A player 3 m away reads a ball launcher's state from lights round its muzzle. Design the clear cover over them. x is forward from the head's centre along the shot line.

The lamps sit on a board of radius 59.6, front face at x 71.6, on a circle of radius 57.3: 26 green ones along the lower half, each to be seen as a separate point, and two amber ones at the top. The board's cable passes its edge 15° above the horizontal on one side and needs 8 mm.

Inside the ring lies a face plate of radius 53.6, with its back at x 75.5 and its front at 78; screws pull it toward the board. Outside, the two halves of the head close round the ring: opening radius 61.9, with a groove to radius 63.3 from x 69 to 71, and a 4 mm wide key on each side. Returned balls hit it at full speed. No screws or glue. 10,000 a year.

Balls will hit this ring for years, so it is clear polycarbonate, which is tougher than acrylic. Moulding brings the baffles and the holding features in one shot.

It is held without fasteners of its own. A flange of radius 63.1 sits in the head's groove, and two notches 4.2 mm wide fit over the keys, so the lamps keep their place. On the inside a shelf stands on the board and carries the face plate at x 75.5, so the face's screws clamp it too.

The visible band runs from radius 54 to 61.7, about 1.8 mm thick over the lamps, with its outer edge rounded by 3.2 mm. Behind it, 27 baffles 1.2 mm thick stand between and beside the 26 green lamps, 6.9° apart. They reach back to the board and stiffen the band against the balls. Being clear, they pass about 90% of the light that falls square on them, so they hardly shield one lamp from the next. The lamps are seen as separate points because the band is clear too: they stand 6.9 mm apart, which at 3 m is 8 minutes of arc, and the eye resolves about 1. The inner wall is cut away over 8 mm for the cable.

CAD program (FreeCAD, mm):

```python
"""Ring lens. z is the brief's x, forward from the head's centre; y is up."""

import FreeCAD as App
import Part
from FreeCAD import Vector
from math import radians, sin, tan

WALL = 2.5
DRAFT = 1.0
PCB = 1.6
RING_R, FACE_R, FACE_X = 61.7, 54, 78
LAMP_R = 57.3
LAMPS = 26
LIGHT_X = 70
LIGHT_OUT = 59.6
LIGHT_TURN = 15
ORIGIN, X_AXIS, Z_AXIS = Vector(0, 0, 0), Vector(1, 0, 0), Vector(0, 0, 1)


def outline(points):
    """A flat face through the points of (radius, height); a third number rounds that corner."""
    corners = [Vector(p[0], 0, p[1]) for p in points]
    spans = []  # where each corner starts and ends, with the middle of its arc between
    for i, p in enumerate(points):
        corner = corners[i]
        if len(p) > 2:
            a = (corners[i - 1] - corner).normalize()
            b = (corners[(i + 1) % len(corners)] - corner).normalize()
            half = a.getAngle(b) / 2
            reach = p[2] / tan(half)
            middle = corner + (a + b).normalize() * (p[2] / sin(half) - p[2])
            spans.append([corner + a * reach, middle, corner + b * reach])
        else:
            spans.append([corner])
    edges = []
    for i, span in enumerate(spans):
        if len(span) > 1:
            edges.append(Part.Arc(*span).toShape())
        edges.append(Part.LineSegment(span[-1], spans[(i + 1) % len(spans)][0]).toShape())
    return Part.Face(Part.Wire(edges))


def turned(points):
    """A profile of (radius, height) turned about the z axis."""
    return outline(points).revolve(ORIGIN, Z_AXIS, 360)


def oblong(x0, x1, y0, y1, z):
    return Part.makePolygon([Vector(x0, y0, z), Vector(x1, y0, z), Vector(x1, y1, z), Vector(x0, y1, z), Vector(x0, y0, z)])


x, back, seat = LIGHT_X, FACE_X - WALL, LIGHT_X + PCB
lens = turned([(FACE_R - 1.5, seat), (FACE_R - 1.6, back), (FACE_R, back), (FACE_R + 0.1, FACE_X - 0.2), (RING_R - 0.1, FACE_X - 0.8, 3.2), (RING_R, x + 0.9), (RING_R + 1.4, x + 0.75), (RING_R + 1.4, x - 0.6),
               (LIGHT_OUT + 0.3, x - 0.6), (LIGHT_OUT + 0.1, back, 1.5), (FACE_R + 1.3, back + 0.4), (FACE_R + 1.1, seat)])

# baffles between the green lamps
r, top = LAMP_R + 0.2, back + 0.6
inset = (top - seat) * tan(radians(DRAFT))
baffle = Part.makeLoft([oblong(r - 3, r + 3, -0.6, 0.6, top),
                        oblong(r - 3 + inset, r + 3 - inset, -0.6 + inset, 0.6 - inset, seat)], True, True)
baffles = [baffle.rotated(ORIGIN, Z_AXIS, 180 + 180 * i / LAMPS) for i in range(LAMPS + 1)]
lens = lens.fuse(baffles).removeSplitter()

# keyways
keyways = [Part.makeBox(70 - RING_R, 4.2, 3, Vector(x0, -2.1, x - 1)) for x0 in (RING_R, -70)]
lens = lens.cut(keyways)

# way for the cable
inset = 3.6 * tan(radians(DRAFT))
way = Part.makeWedge(50, 0, -4, -4 + inset, 50 + inset, FACE_R + 3, 3.6, 4, 4 - inset, FACE_R + 3 - inset)
way.Placement = App.Placement(Vector(0, 0, seat - 1), App.Rotation(Z_AXIS, LIGHT_TURN) * App.Rotation(X_AXIS, 90))
lens = lens.cut(way)

result = lens.removeSplitter()
Part.show(result)
```
